Design the front half of a clamp that holds a 5 ml syringe, used as a water cylinder, on a toy's base.

- Datum: the syringe's axis, horizontal, 11.5 mm above the base's top.
- The barrel's flange is 26 mm wide, 16 mm high and 1.6 mm thick. A 2.5 mm plate already stands behind it. That plate has a 24 mm foot tab through the base and a 20 mm tab on top, which starts 9.5 mm above the axis. Both tabs are notched on each edge for a rubber ring, 0.8 mm deep and 2 mm high, the foot tab just under the base and the top tab at its root.
- The plunger slides through this part. Its rod is a cross of two ribs, upright and level, each 11.6 mm wide and 1.2 mm thick.
- Both plates and the flange's thickness share one slot in the 2.5 mm base, 24.2 mm wide and 6.8 mm long.
- Load: when the child draws water back, suction pulls the flange against this part with up to 12 N.
- It goes on after the plunger is in its barrel, by hand and without glue.
- 30,000 a year, used indoors near water.

Since the plunger is already in place, a closed hole won't do. The plate has to drop over the rod from above. It is laser-cut from 2.5 mm MDF.

A 13 mm opening runs up from the bottom to 1 mm above the axis and clears the level rib. From there a 1.8 mm slit continues to 6.5 mm above the axis for the upright rib's upper half. The plate still covers the flange on both sides and above.

The opening splits the 24 mm foot tab into two legs of 5.5 mm. They pass through the base and are notched for a rubber ring shared with the rear plate. A second ring goes round a 20 mm tab on top, so the plates stay closed on the flange at both ends.

Above the slit, 3 mm of plate and the 5 mm tab tie the two halves together.

The part in CadQuery (millimetres):

```python
"""Flange plate. Straddles the plunger's crossed ribs and holds the barrel's flange against the rear plate.

x runs across and y up; the syringe's axis is at y = 26 and the base's top at y = 14.5.
"""

import cadquery as cq

THIN = 2.5
RUN = 0.2  # gap a side between faces that guide each other
RING_HIGH = 2.0
NOTCH, TAB_HEAD, TAB_ROUND = 0.8, 2.5, 1.5
LONG_TAB = 24.0
UP = 90
DOWN = 270
BASE_TOP = 14.5
AXIS_Z = 26.0
RIB_WIDE = 11.6
RIB_THICK = 1.2
CLAMP_HALF, CLAMP_SHOULDER, CLAMP_TOP = 22.5, 14.0, 35.5
RIB_SLOT = 1.8


def outline(*corners):
    """A polygonal plate; a third number rounds that corner."""
    shape = cq.Workplane("XY").polyline([c[:2] for c in corners]).close().extrude(THIN / 2, both=True)
    for x, y, radius in (c for c in corners if len(c) == 3):
        shape = shape.edges(cq.selectors.NearestToPointSelector((x, y, 0))).fillet(radius)
    return shape


def about_y(*half):
    return outline(*half, *[(-c[0], *c[1:]) for c in reversed(half)])


def tab(y, way, wide, head=TAB_HEAD, through=THIN):
    """A tab with a notch on each edge for its ring."""
    half, neck, low = wide / 2, wide / 2 - NOTCH, through
    high, tip = low + RING_HIGH, low + RING_HIGH + head
    return (
        about_y((half, -1), (half, low), (neck, low), (neck, high), (half, high), (half, tip, TAB_ROUND))
        .rotate((0, 0, 0), (0, 0, 1), way - UP)
        .translate((0, y, 0))
    )


def box_between(x0, y0, x1, y1):
    return cq.Workplane("XY").center((x0 + x1) / 2, (y0 + y1) / 2).box(x1 - x0, y1 - y0, 2 * THIN)


reach = RIB_WIDE / 2 + 0.7
plate = (
    about_y((CLAMP_HALF + 1, BASE_TOP, 1), (CLAMP_HALF + 1, 18, 3), (CLAMP_SHOULDER, 30, 3), (CLAMP_SHOULDER, CLAMP_TOP, 2))
    .union(tab(CLAMP_TOP, UP, 20.0, head=3.0, through=0))
    .union(tab(BASE_TOP, DOWN, LONG_TAB))
    .cut(box_between(-reach, 0, reach, AXIS_Z + RIB_THICK / 2 + 2 * RUN))
    .cut(box_between(-RIB_SLOT / 2, AXIS_Z, RIB_SLOT / 2, AXIS_Z + reach))
)

result = plate
```
